This part carries the electronics of a sealed camera unit and passes the computer's 40 W to a cooler in an air duct.

Datum: the centre of a 128 × 76 mm opening in an upright bulkhead. Your part covers the opening on a foam seal, which needs 12 mm of unbroken land round it. Eight M4 threads lie at x ±50 and ±150, z ±57. The cooler fits through the opening on four M3 screws, 112 × 35 mm. Behind it sits the computer's plate, 87 wide and 100 high, on four M3 studs, 77 × 90. Two circuit boards, centred at x ±111, each need four supports on a 90 mm square.

Parts and cooler weigh about 1.2 kg, so 60 N at 5 g. There is room for 328 × 150 mm. 100 a year.

Heat has to cross this sheet, so it is aluminium, left bare. Through 2 mm of 5052 over the area that computer and cooler share, 40 W costs about 0.1 K; a thicker sheet would gain nothing.

It is laser-cut and folded, 324 × 148 mm. The long edges are turned back 18 mm, away from the bulkhead, to stiffen it against the foam's push and the 60 N.

Behind each circuit board is a 68 mm square window. These begin at x 77, just outside the seal's land, which ends at 76. The studs sit 45 mm above and below centre, so they pierce the sheet behind the foam and not in the damp air of the opening. Board supports are clinched into 4.2 mm holes; the M4 and M3 screws have clearance holes.

The holes for the four studs and for the four inner board supports, at x ±66, lie under 6 mm from the opening, where the seal needs 12 mm of unbroken land. Left open, they would give damp air a way through the sheet. So all eight are pressed flush and sealed over on the foam's side, and the supports' open threads are filled there with sealant, 3 mm deep; it cures before the tray goes on the foam. The supports are 10 mm long, and an M3 × 8 screw through a 1.6 mm board reaches 6.4 mm in, so it stops 0.6 mm short of the sealant.

CAD program (CadQuery, mm):

```python
"""Tray, drawn lying flat.

The origin is at the opening's centre, on the sheet's face toward the foam. x is the brief's x, y is the brief's z (up), and z points away from the bulkhead.
"""

import cadquery as cq

CLEAR = {2.5: 2.7, 3: 3.4, 4: 4.5, 5: 5.5, 6: 6.6, 8: 9, 12: 13}  # clearance holes
STANDOFF_D = {3: 4.2, 4: 7.1}
SHEET, BEND_R = 2, 3
SINK_W = 72
FINS = 11
FIN_T = 2
SINK_SCREWS_X = 112
FIN_PITCH = (SINK_W - FIN_T) / (FINS - 1)
SINK_SCREWS = (SINK_SCREWS_X, 5 * FIN_PITCH)  # between the fins
TRAY_L, TRAY_H, TRAY_FLANGE = 324, 148, 18
TRAY_WINDOW, TRAY_WINDOW_R = 68, 10  # behind each board
TRAY_SCREWS = [(x, z) for x in (-150, -50, 50, 150) for z in (-57, 57)]
BOARD_PITCH = 90
BOARD_X = 111
MODULE_PITCH = (77, 90)


def corners(width, height):
    return [(i * width / 2, k * height / 2) for k in (-1, 1) for i in (-1, 1)]


BOARD_POSTS = [(side * BOARD_X + x, z) for side in (-1, 1) for x, z in corners(BOARD_PITCH, BOARD_PITCH)]

inside = (
    cq.Workplane("XY")
    .box(TRAY_L, TRAY_H - 2 * SHEET, TRAY_FLANGE, centered=(True, True, False))
    .edges("|X and <Z")
    .fillet(BEND_R)
    .translate((0, 0, SHEET))
)
windows = (
    cq.Workplane("XY")
    .rarray(2 * BOARD_X, 1, 2, 1)
    .rect(TRAY_WINDOW, TRAY_WINDOW)
    .extrude(SHEET)
    .edges("|Z")
    .fillet(TRAY_WINDOW_R)
)
tray = (
    cq.Workplane("XY")
    .box(TRAY_L, TRAY_H, TRAY_FLANGE, centered=(True, True, False))
    .edges("|X and <Z")
    .fillet(BEND_R + SHEET)
    .cut(inside)
    .cut(windows)
)
# The studs and the four inner board posts lie in the seal's land: they are pressed flush and sealed over on the foam's side
for points, diameter in ((TRAY_SCREWS, CLEAR[4]), (BOARD_POSTS, STANDOFF_D[3]), (corners(*MODULE_PITCH), 3), (corners(*SINK_SCREWS), CLEAR[3])):
    tray = tray.cut(cq.Workplane("XY").pushPoints(points).circle(diameter / 2).extrude(SHEET))

result = tray
```
